Each end of a prosthetic knee's damper needs a cap that seals and guides a 12 mm chromed rod. One design should serve both ends, so 4000 a year.

Take zero at the oil side and measure outward. The cylinder is 27 mm in bore up to 3.7, cones out to 28 mm at 5.6 and stays 28 mm to its end at 10.5. A groove for a 28 × 1.2 circlip runs from 7.1 to 8.4; the clip's lugs come within 9.9 mm of the axis. The cap must not stand out of the cylinder.

Seals to house: a rod seal 12 × 16.9 × 2.2 (PTFE on an O-ring), an O-ring 24.5 × 1.5 against the cylinder, and a 12 × 1 O-ring that wipes the rod. Oil pressure peaks at 180 bar. The rod moves 45 mm at full bend. Water and grit can reach the outer side.

Three seals have to fit into 10.5 mm, so their places set the shape. The outer O-ring sits nearest the oil, from 1 to 3 mm. The rod seal follows from 3.2 to 5.4 mm. Nearly 4 mm of metal remains between the two grooves. The wiper is at 8.9 mm, close to the outside.

The O-ring's groove is 1.2 mm deep, which squeezes the cord by a fifth. The rod runs in a 12.06 mm bore, which guides it. The PTFE ring rests on soft rubber and only seals, so under side load the rod slides on the hard anodised bore.

At 180 bar the oil pushes on 459 mm² with 8.3 kN. A shoulder at 7.1 mm passes that to the circlip. The hub beyond it is only 17 mm across, 1.4 mm clear of the clip's lugs, and ends at 10.2 mm, 0.3 mm inside the cylinder. Flush would not be short enough: the clip is 1.2 mm thick in a 1.3 mm groove, so oil pressure pushes the cap out by 0.1 mm and the hub would stand out by as much. The other 0.2 mm covers the tolerances of clip and groove. Outside the wiper's groove 0.65 mm of metal remains, which holds only the wiper.

All of it is round, so it is turned from 7075 and hard anodised.

The model, in CadQuery:

```python
"""Cylinder cap."""

import cadquery as cq

LEAD = 0.4  # lead-in chamfer
BORE = 27
ROD_D = 12
GROOVE_W = 2
GROOVE_DEPTH = 1.2
GLIDE_W, GLIDE_DEPTH = 2.2, 2.45  # groove of the rod seal: width, and depth from the rod's surface
GLAND_D, GLAND_T, GLAND_L, GLAND_CONE = 28, 7.1, 10.5, (3.7, 5.6)
GLAND_SEAL, ROD_SEAL, WIPER, WIPER_R = 2, 4.3, 8.9, ROD_D / 2 + 0.88
GUIDE_R, SPIGOT_R, GLAND_R = ROD_D / 2 + 0.03, BORE / 2 - 0.03, GLAND_D / 2 - 0.03
HUB_END = GLAND_L - 0.3  # still inside the cylinder when oil pressure takes up the circlip's play
CYLINDER_CAP = [(GUIDE_R + LEAD, 0), (GUIDE_R, LEAD), (GUIDE_R, ROD_SEAL - GLIDE_W / 2), (ROD_D / 2 + GLIDE_DEPTH, ROD_SEAL - GLIDE_W / 2), (ROD_D / 2 + GLIDE_DEPTH, ROD_SEAL + GLIDE_W / 2),
                (GUIDE_R, ROD_SEAL + GLIDE_W / 2), (GUIDE_R, WIPER - 0.65), (WIPER_R, WIPER - 0.65), (WIPER_R, WIPER + 0.65), (GUIDE_R, WIPER + 0.65), (GUIDE_R, HUB_END),
                (8.5, HUB_END), (8.5, GLAND_T), (GLAND_R, GLAND_T), (GLAND_R, GLAND_CONE[1]), (SPIGOT_R, GLAND_CONE[0]), (SPIGOT_R, GLAND_SEAL + GROOVE_W / 2),
                (BORE / 2 - GROOVE_DEPTH, GLAND_SEAL + GROOVE_W / 2), (BORE / 2 - GROOVE_DEPTH, GLAND_SEAL - GROOVE_W / 2), (SPIGOT_R, GLAND_SEAL - GROOVE_W / 2), (SPIGOT_R, 0)]

result = cq.Workplane("XZ").polyline(CYLINDER_CAP).close().revolve(360, (0, 0, 0), (0, 1, 0))
```
